Main lever of a spring drive: two 5 mm steel plates, each with a 25 mm hole, joined by a hub. The hub is your part.

It swings 35° on a fixed 18 mm axle, on a rolled dry bush 18 x 20 x 20 mm. Two rings on the axle, 30 mm apart, hold it endways. Rollers and a link, all 10 mm wide, work between the plates and need 0.8 mm of play. A cam also turns between the plates, and its tip passes 14.0 mm from the axle's centre.

Cam and link together press the hub on its axle with up to 4.1 kN, 10,000 times. The lever must not tilt noticeably or rub on the rings. It lives in a greased box, and 1,500 are needed a year.

The hub has to space the plates, carry the bush and be welded. S355 welds well, and the shape is turned from bar.

A collar in the middle, 10.8 mm wide, sets the gap for the 10 mm parts and their 0.8 mm of play. It is 27 mm across. The cam's tip passes 14.0 mm from the centre, so the collar's 13.5 mm radius clears it by half a millimetre. Against the 25 mm holes it still leaves a shoulder of 1 mm for each plate.

Outside the collar the hub is 24.8 mm across, an easy fit in the plates. It is 29.8 mm long, which leaves 0.1 mm to each ring and 4.5 mm outside each plate for the weld.

The 20 mm bore takes the bush, which carries 4,100 / (18 x 20) = 11 MPa. Welding pulls the thin wall out of round, and 8 µm of zinc would take 16 of the 21 µm that H7 allows the bore. So the bore is left 0.3 mm small, the lever is welded and zinc-plated, and only then is the bore reamed to 20 H7. The bush and the grease cover the bare steel.

The part in build123d (millimetres):

```python
"""Lever hub."""

from build123d import *

LINK_T = 10
LINK_PLAY = 0.8
TWIN_T = 5
CHEEK_Y = 15
TWIN_Y = (LINK_T + LINK_PLAY) / 2 + TWIN_T
LEVER_HUB = (25, 20)
CUT = Mode.SUBTRACT
ON_FLOOR = (Align.CENTER, Align.CENTER, Align.MIN)


def rod(d, z0, z1, mode=Mode.ADD):
    with Locations((0, 0, min(z0, z1))):
        Cylinder(d / 2, abs(z1 - z0), align=ON_FLOOR, mode=mode)


def bore(d, z0, z1):
    rod(d, z0, z1, CUT)


def break_ends(part, size=0.5):
    """Chamfers the outer rims at both ends of a turned piece."""
    rims = part.edges().filter_by(GeomType.CIRCLE).group_by(Axis.Z)
    chamfer([row.sort_by(SortBy.RADIUS)[-1] for row in (rims[0], rims[-1])], size)


def twin_hub(seat, inside, half):
    """The collar in the middle spaces the two plates that are welded on."""
    with BuildPart() as part:
        rod(seat - 0.2, -half, half)
        break_ends(part)
        rod(seat + 2, TWIN_T - TWIN_Y, TWIN_Y - TWIN_T)
        bore(inside, -half, half)
    return part.part


result = twin_hub(*LEVER_HUB, CHEEK_Y - 0.1)
```
